This panel closes the left side of a serving counter with a welded steel frame. Distances are from the counter's front face, its middle plane and the floor.

- Frame rails: outer faces 413.5 mm from the middle plane, at heights 100 to 130 and 645 to 675. The panel is fixed to them for good.
- Front panel: 1.5 mm sheet that comes in at 45° and is welded to this panel. Its square-cut edge is 85 back, 415 out at the outer face, and 86.1 back at the inner one.
- Rear panel: outer face 1,400 back, side edge 390 out.
- Deck: top at 677. A clear guard is taped inside a rim above it, up to 185 back.
- Guard door: lower edge at 738 as far as 538 back, then at 680.
- Service door: 3 kg, 220 to 783 back, 147 to 593 high, hinged at its front edge and flush.
- Two 22 mm panel buttons, 122 and 310 back, 620 high.
- A spanner reaches levelling feet 12 to 22 above the floor.
- Customers touch the edges. 240 a year.

One sheet can meet all these neighbours, so I cut it by laser from 1.5 mm DC01 and make a single bend. The bend turns a 25 mm return round the rear corner, where it butts against the rear panel. The front edge starts 86.1 back, just behind the front panel's inner corner, and weld fills the 1.1 mm groove that this leaves outside. Weld also holds the sheet to the rails, and paint follows.

The top edge stands at 735 as far as 535 back, then drops to the deck at 677. That leaves 3 mm under both levels of the guard door. The lower edge ends 30 above the floor, 8 clear of the feet's spanner hexagons.

The service opening is 570 × 450 mm. It leaves 5 at the hinge side, for the knuckles, and 2 on the other three sides. The button holes are 22.3 mm.

Cut edges are broken by 0.2 on both faces. The panel is over 1.3 m long, so this is done by brushing.

The model, in CadQuery:

```python
"""Left skin."""

import cadquery as cq

WIDTH = 830
DEPTH = 1400
CORNER = 85
SKIRT, DECK, RIM, RIM_END = 30, 677, 735, 535  # heights of the skirt's edge, the deck and the rim; where the rim stops
SKIN = 1.52
BEND = 2  # inside radius of brake bends
EDGE_BREAK = 0.2  # brushed off the cut edges of the panels that a hand meets
DOOR_Y = (215, 785)
DOOR_Z = (145, 595)
STOP_AT = (122, 620)
RESET_AT = (310, 620)
RETURN = 25

outside = -WIDTH / 2
inside = outside + SKIN
front = CORNER + 1.1
bend = BEND + SKIN  # outside radius of the bend

# The bent sheet, with its return at the back
skin = (
    cq.Workplane("XY", origin=(0, 0, SKIRT))
    .moveTo(outside, front)
    .lineTo(outside, DEPTH - bend)
    .tangentArcPoint((outside + bend, DEPTH), relative=False)
    .lineTo(outside + RETURN, DEPTH)
    .lineTo(outside + RETURN, DEPTH - SKIN)
    .lineTo(outside + bend, DEPTH - SKIN)
    .tangentArcPoint((inside, DEPTH - bend), relative=False)
    .lineTo(inside, front)
    .close()
    .extrude(RIM - SKIRT)
)

# Behind the rim the sheet drops to the deck
above_deck = (
    cq.Workplane("YZ")
    .moveTo(RIM_END - 10, RIM)
    .lineTo(RIM_END - 4, RIM)
    .tangentArcPoint((RIM_END, RIM - 4), relative=False)
    .lineTo(RIM_END, DECK)
    .lineTo(DEPTH + 1, DECK)
    .lineTo(DEPTH + 1, RIM + 1)
    .lineTo(RIM_END - 10, RIM + 1)
    .close()
    .extrude(-WIDTH)
)

door = (
    cq.Workplane("YZ")
    .center(sum(DOOR_Y) / 2, sum(DOOR_Z) / 2)
    .rect(DOOR_Y[1] - DOOR_Y[0], DOOR_Z[1] - DOOR_Z[0])
    .extrude(-WIDTH)
    .edges("|X")
    .fillet(2)
)

buttons = cq.Workplane("YZ").pushPoints([STOP_AT, RESET_AT]).circle(22.3 / 2).extrude(-WIDTH)

skin = skin.cut(above_deck).cut(door).cut(buttons)


def is_cut_edge(edge):
    """True for the edges around both faces of the sheet, not those across its thickness or where the bend starts and ends."""
    middle = edge.Center()
    across = abs(edge.Length() - SKIN) < 0.001
    at_bend = (
        edge.BoundingBox().zlen > 1
        and middle.x < outside + bend + 0.1
        and middle.y > DEPTH - bend - 0.1
    )
    return not across and not at_bend


result = skin.edges().filter(is_cut_edge).chamfer(EDGE_BREAK)
```
